Two cameras look out through one panel at each end of a robot, and software combines their pictures. Their angle to each other must therefore not change. Design the part that holds them; ten a year.

Depths are measured inward from the panel's face, x and y from the middle of four panel bosses. Seen from outside the panel, x runs to the right and y up.

- Depth camera: 90 wide, 25 high, 25 deep, centred at (0, 15), its front 1.5 mm deep. Two M3 threads in its back, 45 mm apart; screws may enter 3 mm at most.
- Tracking camera: 108 × 24.5 × 12.5 mm, centred at (−6, −14.5), its front 0.5 mm deep. Two M3 threads in its back, 50 mm apart, 4.5 mm deep.
- Panel bosses: 8 mm across, ending 26.5 mm deep, at (±32, ±35.5), for 2.9 mm tapping screws.

Elbow plugs stand in one end of each camera, from x = 45 outward, and bend to the rear. Each camera weighs under 80 g. The robot shakes on rough paving.

What matters is the angle between two seats, so I mill both in one set-up from solid 6061-T6. A folded sheet would carry its bending error straight into the pictures.

The depth camera's back lies 26.5 mm deep, level with the panel's bosses, so one flat face serves both. The tracking camera is shallower and its back lies at 13 mm. A step 13.5 mm high carries it. The step is 21 mm high across the camera and ends 6.5 mm below the depth camera.

The plate is 78 × 82 mm and 5 mm thick. At 78 mm wide it stays 6 mm clear of the plugs. Its thickness also sets the screws: M3 × 8 enters the depth camera by 3 mm, and M3 × 22 through plate and step enters the other by 3.5. The first is the whole of what is permitted, and a screw can be 0.3 mm over length, so a 0.5 mm washer goes under each of those two heads and brings the entry to 2.5 mm. M3 × 22 is not a standard length; cut it from M3 × 25. All eight holes are 3.4 mm and run straight through, so every screw is driven from behind.

The model, in CadQuery:

```python
"""Camera bracket. z = 0 is the depth camera's seat; the shallower tracking camera sits on the step.

The seat lies 26.5 mm behind the panel's face, and z points out toward that face.
DEPTH_Z, TRACK_Z and BRACKET_Z are heights above the ground; BRACKET_Z is the middle of the four bosses.
"""

import cadquery as cq

DEPTH_CAM = (90, 25, 25)
DEPTH_Z = 352
DEPTH_PITCH = 45
TRACK_CAM, TRACK_X, TRACK_Z, TRACK_PITCH = (108, 24.5, 12.5), -6, 322.5, 50  # RealSense T265
BRACKET, BRACKET_Z, BRACKET_PAD = (78, 82, 5), 337, 21
DEPTH_SINK, TRACK_SINK = 1.5, 0.5  # behind the panel's face; both cameras are sealed to it with silicone
BRACKET_SCREWS = [(x, y) for x in (-32, 32) for y in (-35.5, 35.5)]
CLEAR = {3: 3.4, 4: 4.5, 5: 5.5, 6: 6.6, 8: 9}  # clearance holes


def span(size):
    return -size / 2, size / 2


DEPTH_BACK = DEPTH_SINK + DEPTH_CAM[2]
DEPTH_SCREWS = [(x, DEPTH_Z - BRACKET_Z) for x in span(DEPTH_PITCH)]
TRACK_SCREWS = [(TRACK_X + x, TRACK_Z - BRACKET_Z) for x in span(TRACK_PITCH)]
BRACKET_STEP, BRACKET_ROUND = DEPTH_BACK - TRACK_CAM[2] - TRACK_SINK, 4

step = (
    cq.Workplane("XY")
    .center(0, TRACK_Z - BRACKET_Z)
    .rect(BRACKET[0], BRACKET_PAD)
    .extrude(BRACKET_STEP)
)

result = (
    cq.Workplane("XY")
    .rect(*BRACKET[:2])
    .extrude(-BRACKET[2])
    .edges("|Z")
    .fillet(BRACKET_ROUND)
    .union(step)
    .faces(">Z")
    .workplane(origin=(0, 0, 0))
    .pushPoints(DEPTH_SCREWS + TRACK_SCREWS + BRACKET_SCREWS)
    .hole(CLEAR[3])
)
```
